A cryopump pumps air by freezing it below 20 K, and hydrogen by holding it in cold charcoal. Both happen on a stack of seven equal fins, which is the part wanted here: 4,200 a year.

Gas arrives from the front, through a ring between the stack and a shield of 188 mm inside diameter. Frost must land on the fins' outer faces. The charcoal, a glued layer 2.5 mm thick, must face away from the inlet, because water would block it.

The fins sit 14 mm apart along the pump's axis. Each rests against three tabs at 120°, which also take its heat away. The tabs are 8 mm wide, reach 42 mm from the axis and have holes for 2 mm rivets on a 77 mm circle. They belong to three rails, 18 mm wide, whose flat outer faces are 33.5 mm from the axis and which pass through all fins but the last.

The whole stack must cool from room temperature within two hours. High vacuum; no paint or zinc.

Each fin is a ring with a sloping skirt. The flat part lies on the tabs, and from about 101 mm diameter the skirt runs back at 45° to 129 mm. Frost collects on its outer face, while the inner face looks away from the inlet and has room for about 85 cm² of charcoal.

At 14 mm pitch, neighbouring skirts are 9.9 mm apart, measured square to them. Less 0.8 mm of copper and 2.5 mm of charcoal, 6.6 mm stays open for hydrogen. Outside the stack, 29 mm remains to the shield.

The centre hole is 70 mm. The rails' corners reach √(33.5² + 9²) = 34.7 mm from the axis, so they pass with 0.3 mm to spare.

I chose copper for its conduction and kept it to 0.8 mm, about 78 g a fin. Double the thickness would add 0.55 kg to cool within the two hours. The dish is spun on a simple mandrel with a 4 mm corner, drilled 2.1 mm for its three rivets and nickel-plated before the charcoal goes on.

CAD program (FreeCAD, mm):

```python
"""Fin."""

import math
import FreeCAD as App
import Part
from FreeCAD import Vector

FIN = dict(hole=70, flat=104, rim=128, depth=12, t=0.8, bend=4)
RAILS = (3, 60)
TAB_PCD = 77
FIN_RIVET_HOLE = 2.1


def disc(d, z0, z1, x=0, y=0):
    return Part.makeCylinder(d / 2, abs(z1 - z0), Vector(x, y, min(z0, z1)))


def circle_of(d, n, start=0):
    return [
        (
            d / 2 * math.cos(math.radians(start + 360 * k / n)),
            d / 2 * math.sin(math.radians(start + 360 * k / n)),
        )
        for k in range(n)
    ]


def dish(hole, flat, rim, depth, t, bend):
    slope = math.atan2(depth, (rim - flat) / 2)
    bend_x = flat / 2 - bend * math.tan(slope / 2)

    def on_bend(r, angle):
        return Vector(bend_x + r * math.sin(angle), 0, bend - r * math.cos(angle))

    def bend_arc(r, a0, a1):
        return Part.Arc(on_bend(r, a0), on_bend(r, (a0 + a1) / 2), on_bend(r, a1)).toShape()

    def line(a, b):
        return Part.LineSegment(a, b).toShape()

    top_hole = Vector(hole / 2, 0, 0)
    top_rim = Vector(rim / 2, 0, depth)
    under_rim = top_rim + Vector(t * math.sin(slope), 0, -t * math.cos(slope))
    under_hole = Vector(hole / 2, 0, -t)

    profile = Part.Wire([
        line(top_hole, on_bend(bend, 0)),
        bend_arc(bend, 0, slope),
        line(on_bend(bend, slope), top_rim),
        line(top_rim, under_rim),
        line(under_rim, on_bend(bend + t, slope)),
        bend_arc(bend + t, slope, 0),
        line(on_bend(bend + t, 0), under_hole),
        line(under_hole, top_hole),
    ])
    return Part.Face(profile).revolve(Vector(0, 0, 0), Vector(0, 0, 1), 360)


result = dish(**FIN)
for x, y in circle_of(TAB_PCD, *RAILS):
    result = result.cut(disc(FIN_RIVET_HOLE, -FIN["t"], 0, x, y))

Part.show(result)
```
